Two steel jaws grip the lower edge of furniture panels, and each needs a lining that holds without marking the surface. The flat of a jaw is 110 mm long and 44 mm high or more. Panels slide in lengthwise, over a bevel at each end of the flat that is 15 mm long and 3 mm deep. Behind one lining, two M6 socket screws sit at ±24 mm from the middle and 23 mm above the jaw's foot; their 5 mm key must still reach them. The jaws close with 1.2 kN, and the panel drags along the lining with up to 820 N, shared by both, yet it may shift by no more than 0.1 mm. Wood dust and a little oil are about. A year's machines take 600 linings.

Rubber grips a coated panel without marking it, and NBR stands the oil. The question is how much it gives sideways. The lining is 110 x 41 mm, so 820 N over two of them is 0.09 MPa. With a shear modulus of about 1 MPa, a 1 mm sheet shifts 0.09 mm; at 2 mm it would be 0.18 mm, over the limit. So it is 1 mm thick.

The closing pressure is 1,200 / 4,300 = 0.28 MPa, which is mild for both rubber and panel.

It stays at least 1 mm inside the jaw's flat at top and bottom, and has 3 mm corners, which are harder to peel. A square end would be a step of 1 mm where the jaw's bevel stops, and a bowed panel that slides in could catch it and peel the lining. So both ends have a bevel on the panel's side, 2 mm long and through the full 1 mm, ground after gluing. That leaves 106 mm of full thickness, which shifts 0.096 mm at 1 MPa. Rubber only 5% softer would go over the limit, so it is NBR of 70 Shore A: even at 65, the soft end of its tolerance, the modulus is about 1.3 MPa and the shift 0.07 mm. A 2 mm sheet of that would still shift 0.15 mm. Two 6.5 mm holes let the key through. Both jaws get the same piece, though only one needs the holes. It is laser-cut from sheet and glued on.

CAD program (CadQuery, mm):

```python
"""Jaw facing, NBR of 70 Shore A. x is 0 on the panel's side; z is the height above the floor.

The foot of the jaw with the screws is at z = 561. That jaw has the piece turned half round about z, so that its bevels face the panel too.
"""

import cadquery as cq


def about(middle, size):
    return (middle - size / 2, middle + size / 2)


def mid(span):
    return (span[0] + span[1]) / 2


def size(span):
    return span[1] - span[0]


def inset(span, by):
    return (span[0] + by, span[1] - by)


def row(middle, pitch, count):
    return [middle + pitch * (k - (count - 1) / 2) for k in range(count)]


LENGTH = 2920
NEAR = -215
MID = NEAR + LENGTH / 2
PANEL_EDGE = 560  # height of the panel's lower edge
THROAT_Z = (PANEL_EDGE - 12, PANEL_EDGE)
JAW_LEAD = (15, 3)
JAW_L = 140
JAW_H = 45
FACING = 1
BEVEL = 2  # length of the slope at each end, which an incoming panel can't catch
JAW_SCREWS = [(y, THROAT_Z[1] + 24) for y in row(MID, 48, 2)]


def oblong(u, v, r):
    return cq.Sketch().rect(size(u), size(v)).vertices().fillet(r)


JAW_Z = (THROAT_Z[1], THROAT_Z[1] + JAW_H)

flat = about(0, JAW_L - 2 * JAW_LEAD[0])
height = inset(JAW_Z, 2)

# From the panel's side to the glued side, which is as long as the jaw's flat
part = (
    cq.Workplane("YZ", origin=(0, mid(flat), mid(height)))
    .placeSketch(
        oblong(inset(flat, BEVEL), height, 3),
        oblong(flat, height, 3).moved(cq.Location(cq.Vector(0, 0, FACING))),
    )
    .loft(ruled=True)
)

# key holes
key_holes = (
    cq.Workplane("YZ")
    .pushPoints([(y - MID, z) for y, z in JAW_SCREWS])
    .circle(6.5 / 2)
    .extrude(FACING)
)

result = part.cut(key_holes)
```
